This is the loose cover of a disposable 90 mm culture dish, read through from above. It must let air in, keep falling dust out and lift off with no catch. Take the dish's rim as datum: a flat ring from 86.5 to 87.5 mm across, sloping out to 88 mm at 0.6 mm down, and narrower below. Robots may place it 1.5 mm off centre and grip the wall from 7 mm below the rim down. Another dish stands on top, on a foot 87.0 mm across at its sole, 0.7 mm high, with 15 degree flanks and a 0.2 mm edge radius; it must not slide off. The stack above weighs 10 N. Racks accept covers up to 93 mm across and 6 to 10.5 mm high. Stay under 7 g, at 2 to 60 °C. Make 20 million a year; tools feed only along their opening direction.

Air and dust decide the underside. Three ribs, 0.25 mm high, stand on the rim: air crosses between them, and three points cannot rock. They run from radius 41.1 mm to the skirt, so they cover the rim wherever the cover is pushed.

The skirt is 92 mm across at its edge, with 1.2 mm of room a side at the rim, and hangs 6.5 mm below it, clear of the gripper. A lead-in inside its edge helps it accept a 1.85 mm offset.

On top, a ring 0.6 mm high surrounds the next dish's foot with 0.4 mm of play a side. Its flanks and root radius match the foot's.

Injection moulded in clear medical polystyrene, 0.65 mm thick, it weighs about 5.9 g. The gate sits on a 1.4 mm pad at the ring, away from the window. Flow across the top, and its sag between the ribs under 10 N, are to be tested.

CAD program (FreeCAD, mm):

```python
"""Lid, as it lies on the dish: z = 0 is the skirt's edge, and the dish's rim is at z = 6.5."""

import FreeCAD as App
import Part
from FreeCAD import Vector
from math import radians, sin, tan

DRAFT = 1.5  # wall and skirt
FLANK = 15  # draft of the rings and lugs
CORNER_R = 0.3  # inner corners
ROOT_R = 0.2  # roots of the rings and lugs; the foot's edge is as round, so it meets the stacking ring flank to flank
LEAD_W, LEAD_H = 0.25, 0.6  # lead-ins, outside the rim and inside the skirt's edge
GATE_ANGLE = -90  # the gate is in line with a lug
PAD_D = 1.4
BASE_D = 88  # under the rim's lead-in
BASE_H = 12.7  # 14.2 with the lid on
FOOT_H = 0.7
LID_D = 92  # across the skirt's edge
LID_H = 8
LID_WALL = 0.65  # top and skirt
RING_W = 0.6  # stacking ring, at its crest: a rib just inside the top's edge
RING_H = 0.6
STACK_PLAY = 0.4  # a side, between the ring and the foot of the next dish
LUGS = 3  # vent lugs
LUG_L = 4.5
LUG_W = 0.7
LUG_H = 0.25  # the vent gap
SLOPE, FLANK_SLOPE = tan(radians(DRAFT)), tan(radians(FLANK))
BASE_R, LID_R = BASE_D / 2, LID_D / 2
LEAD_Z = BASE_H - LEAD_H
TOP_Z = LID_H - RING_H
CEILING_Z = TOP_Z - LID_WALL


def wall_r(z):
    """Outside radius of the base at z over the bench."""
    return BASE_R - (LEAD_Z - z) * SLOPE


def skirt_r(z):
    """Outside radius of the lid at z over the skirt's edge."""
    return LID_R - z * SLOPE


def corner_arc(before, corner, after, radius):
    """Arc that rounds the corner between two neighbouring points."""
    u, v = (before - corner).normalize(), (after - corner).normalize()
    half = u.getAngle(v) / 2
    reach = radius / tan(half)
    middle = corner + (u + v).normalize() * (radius / sin(half) - radius)
    return Part.Arc(corner + u * reach, middle, corner + v * reach).toShape()


def lug_outline(inset, z):
    """Outline of the lug on the x axis, drawn in by inset, at z."""
    x2 = corner_r + LID_WALL / 2 - inset
    x1 = corner_r + LID_WALL / 2 - LUG_L + inset
    y = LUG_W / 2 - inset
    return Part.makePolygon([Vector(x1, -y, z), Vector(x2, -y, z), Vector(x2, y, z), Vector(x1, y, z),
                             Vector(x1, -y, z)])


SOLE_R = wall_r(FOOT_H) - FOOT_H * FLANK_SLOPE  # the foot's outer flank, at the bench
RING_R = SOLE_R + STACK_PLAY  # the stacking ring's inner flank, at its root
LID_GATE_R = RING_R + ROOT_R + PAD_D / 2
MOUTH_R = LID_R - LID_WALL + LEAD_W

corner_r, ring_w = skirt_r(CEILING_Z) - LID_WALL, RING_W + 2 * RING_H * FLANK_SLOPE

# Top, skirt and stacking ring
section = [Vector(x, 0, z) for x, z in (
    (0, CEILING_Z), (corner_r, CEILING_Z), (skirt_r(LEAD_H) - LID_WALL, LEAD_H), (MOUTH_R, 0), (LID_R, 0),
    (skirt_r(TOP_Z), TOP_Z),
    (RING_R + ring_w, TOP_Z), (RING_R + ring_w - RING_H * FLANK_SLOPE, LID_H),
    (RING_R + RING_H * FLANK_SLOPE, LID_H), (RING_R, TOP_Z),
    (0, TOP_Z))]
corner = corner_arc(section[0], section[1], section[2], CORNER_R)
outer_root = corner_arc(section[5], section[6], section[7], ROOT_R)
inner_root = corner_arc(section[8], section[9], section[10], ROOT_R)
outline = Part.Wire([
    corner,
    Part.makePolygon([corner.Vertexes[1].Point] + section[2:6] + [outer_root.Vertexes[0].Point]),
    outer_root,
    Part.makePolygon([outer_root.Vertexes[1].Point] + section[7:9] + [inner_root.Vertexes[0].Point]),
    inner_root,
    Part.makePolygon([inner_root.Vertexes[1].Point, section[10], section[0], corner.Vertexes[0].Point]),
])
lid = Part.Face(outline).revolve(Vector(0, 0, 0), Vector(0, 0, 1), 360)

# Gate pad
pad = Part.makeCone(PAD_D / 2 + RING_H * FLANK_SLOPE, PAD_D / 2, RING_H, Vector(LID_GATE_R, 0, TOP_Z))
pad = pad.rotated(Vector(0, 0, 0), Vector(0, 0, 1), GATE_ANGLE)

# Vent lugs: they run inward from the skirt, and stand on the base's rim when the lid is on
lug = Part.makeLoft([lug_outline(0, CEILING_Z), lug_outline(LUG_H * FLANK_SLOPE, CEILING_Z - LUG_H)], True, True)
lugs = [lug.rotated(Vector(0, 0, 0), Vector(0, 0, 1), GATE_ANGLE + i * 360 / LUGS) for i in range(LUGS)]
lid = lid.multiFuse([pad] + lugs).removeSplitter()

# The lugs' roots are the only short edges on the ceiling
roots = [e for e in lid.Edges if abs(e.CenterOfMass.z - CEILING_Z) < 0.01 and e.Length < LUG_L]
lid = lid.makeFillet(ROOT_R, roots)

result = lid
Part.show(result)
```
